- In a quadcopter, it roofs the battery bay and carries the control board. 50,000 a year.
- Datum: the craft's centre, at the top of the bay's walls; y points to the tail.
- Bay: 36 mm wide, from y = −28 to 51.5. The battery slides in from the tail, right under the roof.
- Shell bosses for 2 mm screws: x ±23, y ±19.
- Control board: 60 × 60 × 1.2 mm, underside at z = 9, on silicone washers 0.8 mm thick when squeezed. Holes at (26, 8), repeated each quarter turn.
- Power connector: a mated pair 17 mm long, 10.2 × 5.2 mm in section, lying crosswise at y = 43.5 behind the board.
- Its two 2.3 mm wires rise from the board at x ±3 and pass y = 32.5 at z = 17.2. Owners tug them at every battery change; the solder joints mustn't feel it.

One ABS moulding does three jobs here: roof, board mount and strain relief. Separate spacers and a cable clamp would add pieces to handle.

The 2 mm plate is smooth underneath so the battery slides past, and its rear lower edge is chamfered 0.9 mm to lead the battery in. Six slots let air through. Four posts, 5 mm across, rise to z = 8.2; the squeezed washers make up the last 0.8 mm and keep slightly uneven posts from bending the board.

The tugging settles the rear end. A wall 16 mm wide stands at y = 32.5 with two notches 2 mm wide at the bottom, which keep the 2.3 mm wires in place. Their pinch alone wouldn't hold: a squeeze of 0.3 mm on soft silicone insulation grips with a few newtons, and a firm tug, taken as 20 N, would slip through to the joints. So once the board is screwed down, each wire gets a 2.5 mm cable tie against the wall's board side, where it can't pass the notch. A tool draws the tie to 30 N. Even if half of that creeps away, it presses on the wire with 2π × 15 = 94 N all round, and at a friction of 0.3 it holds 28 N. The ties are two more pieces to handle, but the wall can take the pull: 20 N acting 10.1 mm above the ribs bends it to about 21 MPa, half of what ABS stands. Two ribs behind brace the wall. They end less than 0.1 mm short of the connector and so also keep it from sliding forward. The plate runs on to y = 51.2 as the connector's shelf.

The part in build123d (millimetres):

```python
"""Board base. It roofs the battery bay and carries the control board; its rear end is the shelf for the pack's connector."""

import math
from build123d import *

DRAFT = 0.6  # ribs, bosses and bores
RIB = 1.1
PILOT = 1.6
CLEAR = 2.3
PACK_FRONT = -28
BAY_HALF, BAY_TOP, BAY_BACK = 18, 122, 51.5  # the roof leaves the cells 8% to swell
POWER_PLUG = (10.2, 5.2)
POWER_PLUG_AT = (-2, 43.5)
POWER_WIRE, POWER_BEND = 2.3, 7
BOARD = (60, 1.2)
BOARD_Z = 131
BOARD_SCREW = (26, 8)
BASE_PLATE, BASE_SCREWS = 2, [(x, y) for x in (-23, 23) for y in (-19, 19)]
RELIEF, RELIEF_Y, RELIEF_NOTCH = (16, 1.6, 142.5), 32.5, 2  # a wall with notches for the pigtail's wires, each stopped by a cable tie on the board's side: width, thickness, top
WASHER = (5, 1, 0.8)  # diameter, free and squeezed height
SUPPLY_PADS = [(-3, 25.5), (3, 25.5)]


def slope(degrees):
    return math.tan(math.radians(degrees))


def level(z, toward=1):
    return Plane((0, 0, z), x_dir=(1, 0, 0), z_dir=(0, 0, math.copysign(1, toward)))


def taper(length, width, tip, root, corner=0.0, angle=DRAFT):
    """A rib, pad or core along z, of that size at its tip and drafted toward its root."""
    with BuildPart() as feature:
        with BuildSketch(level(tip, root - tip)):
            if 2 * corner == width:
                SlotOverall(length, width)
            elif corner:
                RectangleRounded(length, width, corner)
            else:
                Rectangle(length, width)
        extrude(amount=abs(root - tip))
        draft(feature.faces().sort_by(Axis.Z)[1:-1], level(tip, tip - root), angle)
    return feature.part


def post(d, tip, root, angle=DRAFT):
    """A boss or core pin along z, of diameter d at its tip."""
    return Solid.make_cone(d / 2 + abs(tip - root) * slope(angle), d / 2, abs(tip - root), level(root, tip - root))


def pilot(mouth, floor, d=PILOT, lead=0.3, angle=DRAFT):
    """A cored hole of diameter d at its mouth, which has a lead-in."""
    way = math.copysign(1, floor - mouth)
    with BuildPart() as hole:
        with BuildSketch(Plane.XZ):
            Polygon((0, mouth), (d / 2 + lead, mouth), (d / 2, mouth + way * lead), (d / 2 - (abs(floor - mouth) - lead) * slope(angle), floor), (0, floor), align=None)
        revolve()
    return hole.part


def board_screws():
    return [(Rot(0, 0, a) * Pos(*BOARD_SCREW)).position for a in (0, 90, 180, 270)]


front, back, stand = PACK_FRONT - 1.2, BAY_BACK - 0.3, BOARD_Z - WASHER[2] - BAY_TOP
notch = BOARD_Z + BOARD[1] + POWER_BEND - POWER_WIRE / 2 - BAY_TOP
with BuildPart() as base:
    with BuildSketch() as plate:
        with Locations((0, (front + back) / 2)):
            Rectangle(2 * BAY_HALF - 0.6, back - front)
        with Locations((0, (front + back - 6) / 2)):
            RectangleRounded(2 * BAY_HALF + 2.6, back - front - 6, 1.5)
        RectangleRounded(BOARD[0] - 1, 48, 4)
        fillet([v for v in plate.vertices() if abs(v.X) < BAY_HALF + 2 and abs(abs(v.Y) - 24) < 0.01], 3)
        with GridLocations(11, 12, 2, 3):
            SlotOverall(8, 4, rotation=90, mode=Mode.SUBTRACT)
        with Locations(*BASE_SCREWS):
            Circle(CLEAR / 2, mode=Mode.SUBTRACT)
    extrude(amount=BASE_PLATE)
    chamfer(base.edges().group_by(Axis.Y)[-1].sort_by(Axis.Z)[0], 0.9)  # it leads the pack in
    with Locations(*board_screws()):
        add(post(WASHER[0], stand, BASE_PLATE))
        add(pilot(stand, 1.2), mode=Mode.SUBTRACT)
    with Locations((0, RELIEF_Y)):
        add(taper(*RELIEF[:2], RELIEF[2] - BAY_TOP, BASE_PLATE))
    with Locations(*[(pad[0], RELIEF_Y) for pad in SUPPLY_PADS]):
        add(taper(RELIEF_NOTCH, 2 * RELIEF[1], notch, RELIEF[2] - BAY_TOP), mode=Mode.SUBTRACT)
    stop = POWER_PLUG_AT[1] - POWER_PLUG[1] / 2
    with Locations(*[(s * (RELIEF[0] - RIB - 4) / 2, (RELIEF_Y + stop) / 2) for s in (1, -1)]):  # two ribs brace the wall and stop the connector
        add(taper(RIB, stop - RELIEF_Y - 0.15, BASE_PLATE + POWER_PLUG[0] / 2, BASE_PLATE))

result = base.part
```
